The base of a welded steel cradle, from which a slewing drive hangs with a glass pane below it. 40 a year, for outdoor use.

Datum: the drive's axis, y to the rear.

- Drive, below: a round spigot 242 mm across and 1.5 mm high; M12 threads at (±98, -15), (±98, 18), (±98, 51) and (±40, 100); 12 mm dowels at (±72, 77) that need 10 mm of grip.
- Cradle walls, above: side plates with outer faces at x = ±148, reaching back to y = 468; a front plate with its outer face at y = -51; a rear plate at y = 440 to 455.
- A relief valve on two M6 screws at (-117, 133) and (-117, 147).
- Loads at the drive: 9.6 kN of pull, 2.3 kNm of tipping, and 2.2 kNm of torque about the axis.
- The drive's seat must be flat and true to the finished cradle.

Welding four walls on will pull any plate out of flat, so the drive's seat can't be finished first. I laser cut the outline from 12 mm S355, weld the cradle, and only then mill a recess 242.1 mm across and 1.5 mm deep and ream the dowel holes. The 10.5 mm left still gives the dowels their 10 mm.

The dowels take the torque: 2.2 kNm on two pins 144 mm apart is 15.3 kN each, about 135 N/mm² in shear. The bolts, in 13.5 mm holes, only clamp. Tipping about the far edge of the drive adds some 4.5 kN to the worst one, little for an M12.

The plate measures 310 x 533 mm, so a 7 mm ledge stands outside the walls for the fillet welds. Four 8 mm holes at (±120, 85) and (±120, 420) hold the weldment on the mill's table and later drain the cradle. The seat and the places of the bolts' washers stay bare; the rest is painted.

The model, in build123d:

```python
"""Cradle floor."""

import math
from build123d import *

SEAT = 1.5
DOWEL_D = 12
FIXING_D = 8
HOUSING_PILOT = 242
PILOT_PLAY = 0.1
CRADLE_BOLTS = [(s * x, y) for s in (-1, 1) for x, y in ((98, -15), (98, 18), (98, 51), (40, 100))]
CRADLE_DOWELS = [(-72, 77), (72, 77)]
FLOOR_FIXINGS = [(x, y) for x in (-120, 120) for y in (85, 420)]
PLATE_T = 12
CRADLE_HALF = 148
CRADLE_FRONT = -51
CRADLE_REAR = 455
RELIEF_AT = (-100, 150)
UP = (Align.CENTER, Align.CENTER, Align.MIN)
CUT = Mode.SUBTRACT


def belt(*corners):
    """The face inside a line drawn anticlockwise round corners (x, y, radius); a negative radius is a hollow."""
    corners = [(Vector(*c[:2]), c[2] if len(c) > 2 else 0) for c in corners]
    runs = []
    for (a, ra), (b, rb) in zip(corners, corners[1:] + corners[:1]):
        out = (b - a).normalized().rotate(Axis.Z, -90 + math.degrees(math.asin((ra - rb) / (b - a).length)))
        runs.append((a + out * ra, b + out * rb))
    edges = []
    for (p, q), (onward, _), (_, r) in zip(runs, runs[1:] + runs[:1], corners[1:] + corners[:1]):
        edges += [Edge.make_line(p, q)] + ([Edge.make_tangent_arc(q, q - p, onward)] if r else [])
    return Face(Wire(edges))


def rod(d, start, end, mode=Mode.ADD):
    """A round bar, or with CUT a hole, between two points."""
    start, end = Vector(start), Vector(end)
    with Locations(Plane(start, z_dir=end - start)):
        Cylinder(d / 2, (end - start).length, align=UP, mode=mode)


def plate(outline, thickness):
    extrude(outline, amount=thickness, dir=(0, 0, 1))


def holes(d, places):
    for x, y in places:
        rod(d, (x, y, -1), (x, y, 30), CUT)


def spread(places, feet):
    return [(a + x, b + y) for a, b in places for x, y in feet]


RELIEF_FEET = [(-17, -17), (-17, -3)]
RELIEF_SCREWS = spread([RELIEF_AT], RELIEF_FEET)
CRADLE_TAIL = CRADLE_REAR + 13

x = CRADLE_HALF + 7
with BuildPart() as floor:
    plate(belt((8 - x, CRADLE_FRONT + 1, 8), (x - 8, CRADLE_FRONT + 1, 8), (x - 8, CRADLE_TAIL - 1, 8), (8 - x, CRADLE_TAIL - 1, 8)), PLATE_T)
    rod(HOUSING_PILOT + PILOT_PLAY, (0, 0, 0), (0, 0, SEAT), CUT)
    holes(13.5, CRADLE_BOLTS)
    holes(DOWEL_D, CRADLE_DOWELS)
    holes(FIXING_D, FLOOR_FIXINGS)
    holes(6, RELIEF_SCREWS)  # M6

result = floor.part
```
